- Distributes cooling water at the back of a spot welding gun's transformer, to the transformer itself and to two electrode arms.
- Datum: the transformer's return port. Its feed port lies 24 mm away in y. Both are Ø8 and end in a flat face, with M6 threads at x = ±26, y = 12.
- Three supply hoses, 16 mm outside, arrive square to that face: feed, return and air. Their nipples have M16 × 1.5 threads, 12 long, with 19 mm hexagons.
- Each arm takes a feed and a return hose through M8 × 1 nipples with 11 mm hexagons.
- The gun needs no air, but the line must end safely here.
- Water at 4 bar. Side plates leave 100 mm in x. The arms' hoses pass out through a Ø60 opening in one of them, centred at y = 5, 12 mm above the ports' face. 400 a year.

One block replaces a cluster of tees. Brass resists the water and drills cleanly, so I saw it from bar, 90 × 80 × 40 mm, and make every passage a straight drilling.

Feed and return each have an 8 mm bore straight through to the transformer's port, with a 14 mm recess for an O-ring between the faces. From the side that faces the opening, two 5 mm drillings meet each bore. Together they have 39 mm², less than the bore's 50.

The large threads stand 24 mm apart, because a 19 mm hexagon measures 22 across its corners. The small ones stand 14 mm apart in height for the same reason. The air thread is blind. A drilling meets it from the side and ends in an M8 port that is plugged, so the line ends here. Air can't be had from that port as the side plate stands: the port's centre lies 31 mm from that of the Ø60 opening, so the plate, only 5 mm from the block, bars the way for a hose. To use it later, first take the plate off and mill a 20 mm hole through it over the port, at y = -24 and 23 mm above the ports' face: a socket for the nipple's 11 mm hexagon is about 16 mm outside. The hole runs into the opening, so round the corners where they meet, as the arms' hoses pass there. Two M6 screws pass through the block.

The model, in CadQuery:

```python
"""Manifold."""

import math
import cadquery as cq


def grid(wide, high, centre=(0, 0)):
    return [(centre[0] + i * wide / 2, centre[1] + j * high / 2) for i, j in ((-1, -1), (1, -1), (1, 1), (-1, 1))]


def tapped(on, spots, d, depth, pitch, angle=140):
    """Cutters for tapped holes at spots of a work plane: the thread, then its core drill with a conical point."""
    r, core = d / 2, (d - pitch) / 2
    drilled = depth + 3 * pitch
    point = core / math.tan(math.radians(angle / 2))
    hole = (
        cq.Workplane("XZ")
        .polyline([(0, -drilled - point), (core, -drilled), (core, -depth), (r, -depth), (r, 0), (0, 0)])
        .close()
        .revolve(360, (0, 0), (0, 1))
        .val()
    )
    return on.pushPoints(spots).eachpoint(lambda place: hole.moved(place), True)


MANIFOLD = (90, 80, 40)
MANIFOLD_TOP = cq.Workplane("XY", origin=(0, 0, MANIFOLD[2]))
MANIFOLD_BOTTOM = cq.Workplane("XY")
MANIFOLD_FRONT = cq.Workplane("YZ", origin=(MANIFOLD[0] / 2, 0, 0))
HOSE_PITCH = 24
MANIFOLD_HOLES = [(-26, HOSE_PITCH / 2), (26, HOSE_PITCH / 2)]
INLETS = [(0, k * HOSE_PITCH) for k in (-1, 0, 1)]  # air, water out, water in
OUTLETS = grid(HOSE_PITCH, 14, (HOSE_PITCH / 2, 14))
AIR_PORT = [(-HOSE_PITCH, 23)]  # plugged: a servo gun takes no air

manifold = (
    cq.Workplane("XY")
    .box(*MANIFOLD, centered=(True, True, False))
    # mounting holes and water bores, right through
    .copyWorkplane(MANIFOLD_TOP)
    .pushPoints(MANIFOLD_HOLES)
    .hole(6.6)
    .copyWorkplane(MANIFOLD_TOP)
    .pushPoints(INLETS[1:])
    .hole(8)
    # port glands
    .copyWorkplane(MANIFOLD_BOTTOM)
    .pushPoints(INLETS[1:])
    .circle(14 / 2)
    .cutBlind(1.6)
    # cross drillings from the front to the inlets
    .copyWorkplane(MANIFOLD_FRONT)
    .pushPoints(OUTLETS + AIR_PORT)
    .hole(5, MANIFOLD[0] / 2)
    # threaded ports
    .cut(tapped(MANIFOLD_TOP, INLETS, 16, 14.5, pitch=1.5))
    .cut(tapped(MANIFOLD_FRONT, OUTLETS + AIR_PORT, 8, 10, pitch=1))
)

result = manifold
```
